Two bars cross the lid frame of a storage bed where its lift arms are bolted on. They also hold up the deck. Design that bar, for 800 a year.

Datum is the middle of its top face.

- Side rails: steel, 40 mm high, inner faces 1328 mm apart, welded to the bar's ends. Tops and undersides are flush.
- Lengthwise members, 30 wide and 40 high, are welded to both sides at the middle.
- Deck on top: tapping screws ST3.5 at ±100 and ±500 mm.
- Lift arms below: threaded steel bushes, 12 mm in diameter and 40 long, stand upright at ±627 mm and are welded in at top and bottom. Each arm pushes up with 1100 N at most.
- A mattress stop: M6 blind rivet nuts for 9 mm holes, in the top at ±250 mm.

A knee puts 1400 N on any point. Let the bar carry that without help from the lengthwise members. Mass matters. Dry rooms.

The rails set a height of 40 mm and ask for a weldable steel, so I take S235 tube, 30 x 40, standing upright and sawn to 1328 mm.

The knee settles the wall. At mid-span 1400 N gives 465 N·m. A 1.2 mm wall has a section modulus of 1790 mm³ and would see 260 MPa, more than the 235 at which the steel yields. With 1.5 mm it is 2190 mm³ and 212 MPa. Right over a rivet nut's hole, which goes through the top wall only, it rises to about 223. That is close to yield, but the bar meets the aim without help from the lengthwise members. I accept this, since a thicker wall would add mass.

The arms matter less: 1100 N acts only 37 mm from the rail.

All holes are drilled before welding: 2.7 mm pilots for the deck screws and 9 mm for the rivet nuts, in the top wall only, then 12.2 mm for the bushes, through both walls. The bar is powder-coated with the whole frame.

The model, in CadQuery:

```python
"""Arm bar. The origin is the centre of the tube, 20 mm below the middle of its top face."""

import cadquery as cq

WIDTH = 1400
CLOTH = 1
FOAM = 5
WALL = 22
CORE = CLOTH + FOAM  # inset of the walls and of the lid frame
INSIDE = CORE + WALL + CLOTH
INNER_X = WIDTH / 2 - INSIDE
TUBE_W = 30
TUBE_H = 40
TUBE_R = 3
ARM_BAR_WALL = 1.5
BUSH_HOLE = 12.2
BAR_L = WIDTH - 2 * (CORE + TUBE_W)
DECK_SCREW_X = (100, 500)
TUBE_PILOT = 2.7
HOOP_X = 250
RIVET_NUT_D = 9
STEP = 18
ARM_BOLT_IN = 26
PLATE_X = INNER_X - STEP  # outer face of the lift arm
ARM_BOLT_X = PLATE_X - ARM_BOLT_IN

bore = (
    cq.Workplane("XY")
    .box(BAR_L, TUBE_W - 2 * ARM_BAR_WALL, TUBE_H - 2 * ARM_BAR_WALL)
    .edges("|X")
    .fillet(TUBE_R - ARM_BAR_WALL)
)

tube = (
    cq.Workplane("XY")
    .box(BAR_L, TUBE_W, TUBE_H)
    .edges("|X")
    .fillet(TUBE_R)
    .cut(bore)
    .faces(">Z")
    .workplane(origin=(0, 0, 0))
    .tag("top")
    .pushPoints([(s * x, 0) for s in (-1, 1) for x in DECK_SCREW_X])
    .hole(TUBE_PILOT, TUBE_H / 2)
    .workplaneFromTagged("top")
    .pushPoints([(s * ARM_BOLT_X, 0) for s in (-1, 1)])
    .hole(BUSH_HOLE)
    .workplaneFromTagged("top")
    .pushPoints([(s * HOOP_X, 0) for s in (-1, 1)])
    .hole(RIVET_NUT_D, TUBE_H / 2)
)

result = tube
```
